Where two flat cable bands begin or end their rolling loop, this part must grip them so that no movement reaches the wires behind. The bands have a soft silicone jacket, are 45 mm wide and 6 mm thick, lie side by side with their middles 51 mm apart, and pull with about 13 N as the machine accelerates once a second, day and night. They are pressed against a flat face, 122 mm wide, which has three M4 threads in a row across the bands, 54 mm apart with one between the bands, and which on the gantry ends 5 mm beyond that row. Behind the row, 4.5 mm from its line, the gantry's face has a slot 11 mm wide, which reaches 38 mm to each side of the middle thread. At the loop's other end the face is the floor of a trough in granite, whose wall stands 61 mm from the middle thread. 75 pieces are needed a year.

The grip has to be firm but limited, because a fitter who simply tightens screws on silicone could crush the cables. So the bar bottoms on the flat face, and the depth of its grooves sets the squeeze.

Each groove is 45.4 mm wide and 5.7 mm deep. A 6 mm band is thus pressed in by 0.3 mm, or 5%, with 0.2 mm of play at each edge. On the gantry the slot takes 35 x 11 mm from the 45 x 22 mm under each band, and leaves 605 mm². With soft silicone of about 2 MPa, 5% gives 0.1 MPa, or 60 N; at a friction of 0.5 on both faces that holds about 60 N, against a pull of 13 N. The bar is 8 mm thick and keeps 2.3 mm behind the bands.

It is 121 mm long and 22 mm wide. The screws stand 6 mm off its middle line, since the face ends 5 mm beyond them, and the bar's width extends to the other side. The middle screw passes through the 5.6 mm rib between the grooves, so both bands are held down on both edges.

The length comes from the granite's trough, whose wall stands 61 mm from the middle thread. A bar of 122 mm, the full width of the face, would have no gap there, and a bar slightly long or a thread slightly off would keep it from seating. At 121 mm the bar ends 60.5 mm from the thread, and 0.5 mm stays free.

I mill it from 6061 flat bar. Tumbling takes off every edge that could cut a jacket, and hard anodising resists the rubbing.

The model, in CadQuery:

```python
"""Clamp bar."""

import cadquery as cq

CLEAR = {3: 3.4, 4: 4.5, 5: 5.5, 6: 6.6, 8: 9, 10: 11, 12: 13.5, 16: 17.5}
BAND_W = 45
BAND_PITCH = 51
BAND_SQUEEZE = 0.3
BAND_PLAY = 0.4
BAND_T = 6  # thick enough for the motor leads and tubes in their jacket
BAR_W = 22
BAR_L = 121  # ends 0.5 short of the trough's wall
BAR_T = 8
BAR_SCREWS = [(6, -54), (6, 0), (6, 54)]

bands = (
    cq.Workplane("XY")
    .rarray(1, BAND_PITCH, 1, 2)
    .rect(BAR_W, BAND_W + BAND_PLAY)
    .extrude(BAND_T - BAND_SQUEEZE)
)

result = (
    cq.Workplane("XY")
    .box(BAR_W, BAR_L, BAR_T, centered=(True, True, False))
    .edges("|Z")
    .fillet(2)
    .cut(bands)
    .faces(">Z")
    .workplane(origin=(0, 0, 0))
    .pushPoints(BAR_SCREWS)
    .hole(CLEAR[4])
)
```
